A test station's hood, about 50 kg, stands on two foot members, one at each side. Each carries half, some 250 N, and must let the hood be unscrewed for transport. Eighty are needed a year; one pattern should do for both sides.

Sizes in mm from the member's centre line, at mid-length:

- Front post: steel tube 40 square with 2 walls, standing on the member, centred 264.25 forward.
- Door post: same tube, against the member's inner face, centred 264.25 to the rear.
- Underneath: the desk's 1.5 sheet, then a frame rail with M5 threads 9.4 outward and 180 either side of mid-length.
- Outside: a thin cover whose plane is 20 outward, held by M5 screws 200 either side of mid-length, at half height.
- Only the top is open to a screwdriver or key.

The posts are 40 mm square tube with 2 mm walls, so the foot member is the same tube. Faces then come flush and the welds join equal walls. Sawn to 568.5 mm, it ends level with the outer faces of both posts. Strength isn't in question, with 250 N lying on a supported tube.

Holding it down is the real problem. A screw through the whole tube would squeeze the hollow section. So the lower wall has 6.6 mm holes and the upper wall 11 mm holes above them. The 9.5 mm head and its key drop through the top, and the screw clamps only the 2 mm lower wall. At 9.4 mm off centre the head still lies on the flat inside the corner.

The cover's screws need thread in a 2 mm wall, so the outer face has two 7 mm holes for M5 rivet nuts. The pattern is symmetrical end to end; turned round, the same piece serves the other side.

The model, in build123d:

```python
"""Hood sill."""

from build123d import *

THIN = 1.2
SKIN = 1.5
TUBE, TUBE_WALL, TUBE_R = 40, 2, 4
LEAD_IN = 0.5
RIVET_HOLE = 7
SKIN_HOLE = 6.6  # for M5, with play for the welded frame
KEY_HOLE = 11  # passes a screw and its key through a tube's near wall
WIDTH, DESK_Z, SKIRT_Z = 1200, 885, 100
DEPTH = 850
RECESS_D = 250
FRAME_X, BACK_Y, FRAME_Z = WIDTH / 2 - SKIN - THIN, DEPTH - SKIN, DESK_Z - SKIN  # the frame's outer faces
POST_X = FRAME_X - TUBE / 2
REAR_Y = BACK_Y - TUBE / 2
FLOOR_Z, UNDER_Z = SKIRT_Z + TUBE, FRAME_Z - TUBE  # the posts' ends
SKIN_SCREW_Z, PANEL_SCREW_Z = (170, 470, 770), (250, 650)
BOND_Z = {"door": 340, "skin": 740, "frame": 800}  # earth points on the rear posts
HOOD_W, HOOD_H, HOOD_Y, TRIM_R = 1160, 640, RECESS_D, 30
OPENING_H = 212
HOOD_X = HOOD_W / 2 - SKIN
HOOD_FRAME_H = HOOD_H - SKIN
HOOD_POST_X, HOOD_FRONT_Y = HOOD_X - TUBE / 2, HOOD_Y + TRIM_R + TUBE / 2
DOOR_POST_X = HOOD_POST_X - TUBE
SILL_L, SILL_Y = BACK_Y - HOOD_Y - TRIM_R, (HOOD_FRONT_Y + REAR_Y) / 2
HOOD_BOLT_X, HOOD_BOLT_Y = (POST_X + HOOD_POST_X) / 2, (-180, 180)
SILL_SCREW_Y, HOOD_POST_SCREW_Z, HOOD_CROSS_SCREW_X = (-200, 200), (-180, 180), (-480, 0, 480)
CLIP_Z = 400
IO_X = 373
IO_SCREWS = 124
CURTAIN_Z = OPENING_H / 2
CURTAIN_SCREWS = 90
HOOD_BOND_X = -470
DOOR_GAP = 3
HINGE_SCREWS = 25
HINGE_INSET = 34
INLET_H = 90
BASE_DOOR = (POST_X, FLOOR_Z + INLET_H + DOOR_GAP, UNDER_Z - DOOR_GAP)  # hinge post, lower edge, upper edge
HOOD_DOOR = (DOOR_POST_X, DESK_Z + DOOR_GAP, DESK_Z + HOOD_FRAME_H - TUBE - DOOR_GAP)
DOOR_SWITCH_X = 32
DOOR_SWITCH_Y = 819
LEFT_SWITCH_X = -72
DOOR_SWITCH_SCREWS = 26
DOOR_SWITCHES = {-1: LEFT_SWITCH_X, 1: DOOR_SWITCH_X}  # each at its door's free corner, which gapes first
POST_CLIP_Z = (400, 600)
X, Y, Z = Vector(1, 0, 0), Vector(0, 1, 0), Vector(0, 0, 1)
CUT = Mode.SUBTRACT
SIDES = (-1, 1)


def pair(span):
    """Two points on x, about the origin."""
    return [(side * span / 2, 0) for side in SIDES]


def tube_section(plane):
    with BuildSketch(plane) as section:
        RectangleRounded(TUBE, TUBE, TUBE_R)
        RectangleRounded(TUBE - 2 * TUBE_WALL, TUBE - 2 * TUBE_WALL, TUBE_R - TUBE_WALL, mode=CUT)
    return section.sketch


def on_wall(wall, points):
    return [Plane(Vector(p) + wall * TUBE / 2, z_dir=wall) for p in points]


def wall_holes(wall, points, d):
    """Holes through the tube's wall that faces that way."""
    with Locations(on_wall(wall, points)):
        Hole(d / 2, 2 * TUBE_WALL)


def rivet_holes(tube):
    with Locations(RIVET_NUTS[tube]):
        seats(RIVET_HOLE, 2 * TUBE_WALL)


def seats(d, depth):
    """Bores that fit something, with their lead-in."""
    CounterSinkHole(d / 2, d / 2 + LEAD_IN, depth, 90)


def hinge_heights(door):
    return door[1] + HINGE_INSET, door[2] - HINGE_INSET


def hinge_screw_heights(door):
    return [z + side * HINGE_SCREWS / 2 for z in hinge_heights(door) for side in SIDES]


def along(way, spots, start=0.0):
    return [way * (spot - start) for spot in spots]


SKIN_NUTS = on_wall(X, along(Z, SKIN_SCREW_Z, FLOOR_Z))
ROOF_NUTS = on_wall(Z, along(X, HOOD_CROSS_SCREW_X))
RIVET_NUTS = {
    "Right middle post": SKIN_NUTS + on_wall(Y, along(Z, PANEL_SCREW_Z, FLOOR_Z)),
    "Right rear post": (SKIN_NUTS + on_wall(Y, along(Z, hinge_screw_heights(BASE_DOOR), FLOOR_Z))
                        + on_wall(-Y, along(Z, BOND_Z.values(), FLOOR_Z))),
    "Right top rail": on_wall(Z, [(HOOD_BOLT_X - POST_X, SILL_Y + y - DEPTH / 2) for y in HOOD_BOLT_Y]),
    "Rear rail": on_wall(Z, [(at + x, DOOR_SWITCH_Y - REAR_Y) for at in DOOR_SWITCHES.values() for x, _ in pair(DOOR_SWITCH_SCREWS)]),
    "Hood sill": on_wall(X, along(Y, SILL_SCREW_Y)),
    "Hood side rail": on_wall(X, along(Y, SILL_SCREW_Y)) + on_wall(Z, along(Y, SILL_SCREW_Y)),
    "Hood front rail": ROOF_NUTS,
    "Hood rear rail": ROOF_NUTS,
    "Lintel": on_wall(Y, [X * HOOD_BOND_X]) + on_wall(Z, [(side * IO_X + x, 0) for side in SIDES for x, _ in pair(IO_SCREWS)]),
    "Right hood post": (on_wall(X, along(Z, HOOD_POST_SCREW_Z)) + on_wall(Y, along(Z, [CLIP_Z], HOOD_FRAME_H / 2))
                        + on_wall(-X, along(Z, [CURTAIN_Z + z for z, _ in pair(CURTAIN_SCREWS)], HOOD_FRAME_H / 2))),
    "Door post": on_wall(Y, along(Z, hinge_screw_heights(HOOD_DOOR), DESK_Z)),
}
RIVET_NUTS |= {name.replace("Right", "Left"): [Plane(nut.origin - 2 * nut.origin.X * X, z_dir=nut.z_dir - 2 * nut.z_dir.X * X) for nut in nuts]
               for name, nuts in RIVET_NUTS.items() if name.startswith("Right")}
RIVET_NUTS["Left rear post"] += on_wall(-Y, along(Z, POST_CLIP_Z, FLOOR_Z))

bolts = [(HOOD_BOLT_X - HOOD_POST_X, y, 0) for y in HOOD_BOLT_Y]
with BuildPart() as sill:
    extrude(tube_section(Plane.XZ), SILL_L / 2, both=True)
    rivet_holes("Hood sill")
    wall_holes(-Z, bolts, SKIN_HOLE)
    wall_holes(Z, bolts, KEY_HOLE)

result = sill.part
```
